In a small single-phase motor, a closed electrical turn round part of each pole delays the flux there and makes the field rotate. The lower the turn's resistance, the stronger the effect.

Positions are in mm from the shaft's axis, x towards the coil:
- The turn encloses steel 14 mm thick, already stacked when it is fitted.
- One leg passes through a round hole of 2.7 mm at (5.81, 15.97).
- The other lies in an open recess with its floor at x = 15.4 and its upper wall at y = 17.25.
- A neighbouring turn has a 2 mm round leg in the same recess, at (16.9, 12.7).
- The coil's bobbin begins at x = 18.85.
- It carries induced 50 Hz current whenever the motor runs, and must not work loose.

Two per motor, 2,000,000 a year.

Low resistance calls for copper and as much section as the hole admits. Wire of 2 mm passes a 2.7 mm hole with room to thread it; 1.5 mm wire would have only 56% of the section.

The wire starts as a bent hairpin, because a closed ring could not enter the finished stack. It is pushed through, folded shut and welded. The weld is a 2.6 mm bead behind the stack, so the turn closes in copper.

The legs are 11.59 mm apart between centres. That sets the inner leg against the far wall of its hole and the outer one at (17, 14.9), 0.2 mm clear of its neighbour and 0.85 mm clear of the bobbin. The wire lies on both faces of the 14 mm stack, which holds the ring lengthwise. The bends have an inside radius of 1 mm, half the wire, which soft copper takes.

The model, in CadQuery:

```python
"""Long shading ring.

It is drawn about its own middle, not the shaft's axis: x runs from the leg in the hole to the leg in the recess,
and z runs along the shaft, with the weld at -z.
"""

from math import cos, dist, radians, sin
import cadquery as cq

SHEET = 0.5
SHEETS = 28  # the dies gauge the strip and add or drop a sheet, so that a stack is within 0.25 of its height
STACK = SHEETS * SHEET
SLOT_D = 2.7
SLOT_R = 17
LONG_ANGLE = 70
RING_WIRE, RING_BEND = 2, 2  # wire, centre-line radius
RING_BEAD, RING_BEAD_Z = 2.6, -STACK / 2 - 1.4  # the weld that closes each, behind the stack
LONG_LEG = (17, 14.9)


def polar(radius, angle):
    return (radius * cos(radians(angle)), radius * sin(radians(angle)))


def ring_span(angle, outer_leg):
    """The span of a ring's legs; the inner leg lies against the far wall of its slot."""
    slot = polar(SLOT_R, angle)
    return dist(slot, outer_leg) + (SLOT_D - RING_WIRE) / 2


LONG_SPAN = ring_span(LONG_ANGLE, LONG_LEG)
RING_H = STACK + RING_WIRE  # between the centre lines: the wire lies on both faces of the stack
span = LONG_SPAN

straight_x = span - 2 * RING_BEND
straight_z = RING_H - 2 * RING_BEND

loop = (
    cq.Workplane("XZ")
    .moveTo(span / 2, -straight_z / 2)
    .vLine(straight_z)
    .tangentArcPoint((-RING_BEND, RING_BEND))
    .hLine(-straight_x)
    .tangentArcPoint((-RING_BEND, -RING_BEND))
    .vLine(-straight_z)
    .tangentArcPoint((RING_BEND, -RING_BEND))
    .hLine(straight_x)
    .tangentArcPoint((RING_BEND, RING_BEND))
    .close()
)

wire = (
    cq.Workplane("XY", origin=(span / 2, 0, -straight_z / 2))
    .circle(RING_WIRE / 2)
    .sweep(loop)
)
bead = cq.Workplane("XY").sphere(RING_BEAD / 2).translate((0, 0, RING_BEAD_Z))

result = wire.union(bead)
```
